In an induction rotor, 22 of these conductors carry the induced current from one end ring to the other, at 24,000 rpm. Each runs through a 3.05 mm hole, 17.6 mm from the axis, in a 90 mm steel stack and in a 6 mm copper ring at each end of it; the rings are 40 mm outside. A disc on the shaft begins 2 mm beyond each ring's outer face. The conductor must not rattle in its hole, and its joints to the rings must hold current and load. That makes 44,000 a year, for a maker without casting dies.

Low resistance and easy upsetting point to ETP copper. The blank is sawn from 3 mm round bar, which slides into the 3.05 mm holes.

It is then upset from both ends until it fills the holes over the full 102 mm through stack and rings. A loose bar would be thrown against one side of its hole and work there. The upsetting also forms a head at each end, 4.2 mm across and 1 mm thick, that holds the rings on while the joints are silver-brazed.

The heads leave 1 mm to the disc on the shaft. Bars stand 5.0 mm apart, so neighbouring heads clear each other by 0.8 mm, and they stay 0.3 mm inside the rings' edge. By volume, the finished shape needs a blank about 109 mm long.

The model, in FreeCAD:

```python
"""Cage bar."""

import FreeCAD as App
import Part
from FreeCAD import Vector

STACK_L = 90
BAR_HOLE_D = 3.05
BAR_HEAD_D = 4.2
BAR_HEAD_L = 1
END_RING_L = 6
BAR_L = STACK_L + 2 * END_RING_L

bar = Part.makeCylinder(BAR_HOLE_D / 2, BAR_L)  # upset from both ends until it fills its holes and forms two heads
heads = [Part.makeCylinder(BAR_HEAD_D / 2, BAR_HEAD_L, Vector(0, 0, z)) for z in (-BAR_HEAD_L, BAR_L)]

result = bar.multiFuse(heads).removeSplitter()
Part.show(result)
```
